The moving half of a robot's joint is a fork whose two legs are screwed to the two ends of a servo's output. The driven end is fixed first. At the free-running end 0.1 to 0.9 mm then remains between the servo's disc and the leg, and this part closes it.
- Disc on the servo: 20 mm across, flat, four M3 threads on a 14 mm circle.
- Leg: the narrowest is 22 mm wide, with a round end centred on the joint's axis.
- The part turns with the joint, and covers pass close by, so nothing may stand out past the leg.
- It carries the clamping force of four M3 screws.
- Each robot has five such joints: 500 a year.

A round plate suits a joint that turns, as it has no corner to catch on a cover. Its 22 mm diameter covers the servo's 20 mm disc with 1 mm to spare all round, and ends flush with the round end of the narrowest leg. The same plate therefore fits all five joints.

It is laser-cut from stainless shim stock, in each thickness of a set, and the fitter chooses the one that fills the gap. Without it the screws would draw the leg in by up to 0.9 mm and pull on the servo's bearings along their axis.

Four 3.6 mm holes on the 14 mm circle give the M3 screws 0.6 mm of play. The middle stays solid, since nothing passes there.

The part in build123d (millimetres):

```python
"""Yoke shim."""

import math
from build123d import *

ON_FLOOR = (Align.CENTER, Align.CENTER, Align.MIN)
FAR = 2000


def cut(*tools):
    add(list(tools), mode=Mode.SUBTRACT)


def span(size):
    return sorted(size) if isinstance(size, (tuple, list)) else (-size / 2, size / 2)


def rod(d, start, way, length):
    return Solid.make_cylinder(d / 2, length, Plane(Vector(start), z_dir=way))


def corners(x, y):
    return [(i * x, j * y) for i in (1, -1) for j in (1, -1)]


def drilled(d, spots, plane=Plane.XY, size=FAR):
    """Holes at spots on a plane, between two offsets from it."""
    low, high = span(size)
    cut(*[rod(d, plane.from_local_coords((u, v, low)), plane.z_dir, high - low) for u, v in spots])


HORN_PCD = 14
HORN_HOLES = tuple(corners(HORN_PCD / math.sqrt(8), HORN_PCD / math.sqrt(8)))
FLOAT_HOLE = 3.6
HINGE_YOKE_W = 22
SHIM_T = 0.5

with BuildPart() as shim:
    Cylinder(HINGE_YOKE_W / 2, SHIM_T, align=ON_FLOOR)
    drilled(FLOAT_HOLE, HORN_HOLES)

result = shim.part
```
